Needed: 1,200 a year of the feet on which a 1.4 kg quadcopter stands and lands, one under each motor. The datum is the motor axis at the underside of the metal pad that carries the motor.

- The pad is 5 mm thick, with a round seat in its underside, 10 mm in diameter and 1.5 mm deep, and an 8.5 mm bore through it.
- Three M2.5 × 10 screws on a 14.7 mm circle, one of them pointing outward, come up through the foot and the pad. They must enter the motor by 2.5 mm. Their heads are 4.5 mm across.
- The motor's shaft clip turns in the bore, needs an 8 mm opening and stays within the pad's thickness.
- The ground is 11 mm below the pad.
- The frame is sold without motors: foot and screws must stay on the pad by themselves.
- Up to 5 N standing; hard landings on stony ground. Flexible plastics can be moulded here, not printed.

TPU takes the landing shocks and also gives the grip that keeps the loose parts together. At 1,200 a year a small mould is reasonable.

The upper part is a ring 16 mm in diameter and 2.4 mm thick, with three lobes for the screws. The screw length sets that thickness: 10 − 2.4 − 5 leaves 2.6 mm in the motor. A collar of 10.3 mm presses into the 10 mm seat and holds the foot on the pad. It is 1.4 mm high, so the ring meets the pad before the collar bottoms. The screw holes are 2.3 mm, tight enough to keep an M2.5 screw from falling out.

Below the ring a bow 4.2 mm wide reaches the ground. It passes between the screw heads. The collar is bored to 8.5 mm like the pad, so the shaft clip turns freely inside it. The sole is rounded at both ends. The motor screws clamp through soft material, so they must be tightened lightly and locked.

The part in FreeCAD (millimetres):

```python
"""Foot. The origin is on the ground, on the motor axis, z up and x outward; the pad's underside lies at z = FOOT_H."""

import math
import FreeCAD as App
import Part
from FreeCAD import Vector

FOOT_H = 11  # from the ground to the underside of the pad
LEAD_IN = 0.3  # chamfer on the collar's upper edge, where it enters the seat
MOTOR_BORE = 8.5
MOTOR_PCD = 14.7  # three-screw face of the DJI FPV drone's motor, 3 x M2.5
FOOT_SEAT_D, FOOT_SEAT_DEPTH = 10, 1.5  # centres the foot under the pad
STRETCH = 0.3  # the soft collar is this much over the diameter of its seat
FOOT_RING_D, FOOT_RING_T, FOOT_LOBE_D = 16, 2.4, 6.4
FOOT_HOLE = 2.3  # keeps an M2.5 screw from dropping out until the motor is on
FOOT_COLLAR_D, FOOT_COLLAR_H = FOOT_SEAT_D + STRETCH, FOOT_SEAT_DEPTH - 0.1
BOW_W = 4.2
BOW_OUTSIDE = [(-7.5, FOOT_H), (-7.5, FOOT_H - FOOT_RING_T), (-2, 0, 2.5), (2.8, 0, 2.5), (4.7, FOOT_H - FOOT_RING_T), (4.7, FOOT_H)]
BOW_INSIDE = [(2.8, FOOT_H), (1.8, FOOT_H - 4, 1), (-3, FOOT_H - 4, 1), (-4.6, FOOT_H)]


def outline(corners):
    """A face in the XZ plane through corners (x, z) or (x, z, radius)."""
    points = [Vector(c[0], 0, c[1]) for c in corners]
    turns = []  # start, middle and end of each corner
    for i, corner in enumerate(corners):
        p = points[i]
        if len(corner) < 3:
            turns.append((p, p, p))
            continue
        r = corner[2]
        u = (points[i - 1] - p).normalize()
        v = (points[(i + 1) % len(points)] - p).normalize()
        half = u.getAngle(v) / 2
        reach = r / math.tan(half)
        middle = p + (u + v).normalize() * (r / math.sin(half) - r)
        turns.append((p + u * reach, middle, p + v * reach))
    edges = []
    for i, (start, middle, end) in enumerate(turns):
        edges.append(Part.LineSegment(turns[i - 1][2], start).toShape())
        if len(corners[i]) == 3:
            edges.append(Part.Arc(start, middle, end).toShape())
    return Part.Face(Part.Wire(edges))


def polar(radius, angle, z=0):
    """The point at a radius and an angle in radians about the motor axis."""
    return Vector(radius * math.cos(angle), radius * math.sin(angle), z)


def ring_outline(z, fillet=3):
    """The ring with its three lobes, the corners between them rounded."""
    ring_r, lobe_r, lobe_at = FOOT_RING_D / 2, FOOT_LOBE_D / 2, MOTOR_PCD / 2
    # angle between a lobe's axis and the centres of its fillets
    a, b = ring_r + fillet, lobe_r + fillet
    spread = math.acos((a**2 + lobe_at**2 - b**2) / (2 * a * lobe_at))
    edges = []
    for i in range(3):
        angle = i * 2 * math.pi / 3
        lobe = polar(lobe_at, angle, z)
        on_ring, on_lobe, middles = [], [], []
        for side in (-spread, spread):
            centre = polar(a, angle + side, z)
            p = polar(ring_r, angle + side, z)
            q = lobe + (centre - lobe) * (lobe_r / b)
            on_ring.append(p)
            on_lobe.append(q)
            middles.append(centre + ((p + q) * 0.5 - centre).normalize() * fillet)
        next_lobe = angle + 2 * math.pi / 3
        edges += [
            Part.Arc(on_ring[0], middles[0], on_lobe[0]).toShape(),
            Part.Arc(on_lobe[0], polar(lobe_at + lobe_r, angle, z), on_lobe[1]).toShape(),
            Part.Arc(on_lobe[1], middles[1], on_ring[1]).toShape(),
            Part.Arc(on_ring[1], polar(ring_r, angle + math.pi / 3, z), polar(ring_r, next_lobe - spread, z)).toShape(),
        ]
    return Part.Face(Part.Wire(edges))


ring = ring_outline(FOOT_H - FOOT_RING_T).extrude(Vector(0, 0, FOOT_RING_T))

collar = Part.makeCylinder(FOOT_COLLAR_D / 2, FOOT_COLLAR_H, Vector(0, 0, FOOT_H))
upper_edge = [e for e in collar.Edges if e.CenterOfMass.z > FOOT_H + FOOT_COLLAR_H - 0.01]
collar = collar.makeChamfer(LEAD_IN, upper_edge)

foot = ring.fuse(collar).removeSplitter()
foot = foot.cut(Part.makeCylinder(MOTOR_BORE / 2, 2 * FOOT_H))

bow = outline(BOW_OUTSIDE + BOW_INSIDE)
bow = bow.translated(Vector(0, -BOW_W / 2, 0)).extrude(Vector(0, BOW_W, 0))
foot = foot.fuse(bow).removeSplitter()

for i in range(3):
    foot = foot.cut(Part.makeCylinder(FOOT_HOLE / 2, 2 * FOOT_H, polar(MOTOR_PCD / 2, i * 2 * math.pi / 3)))

result = foot
Part.show(result)
```
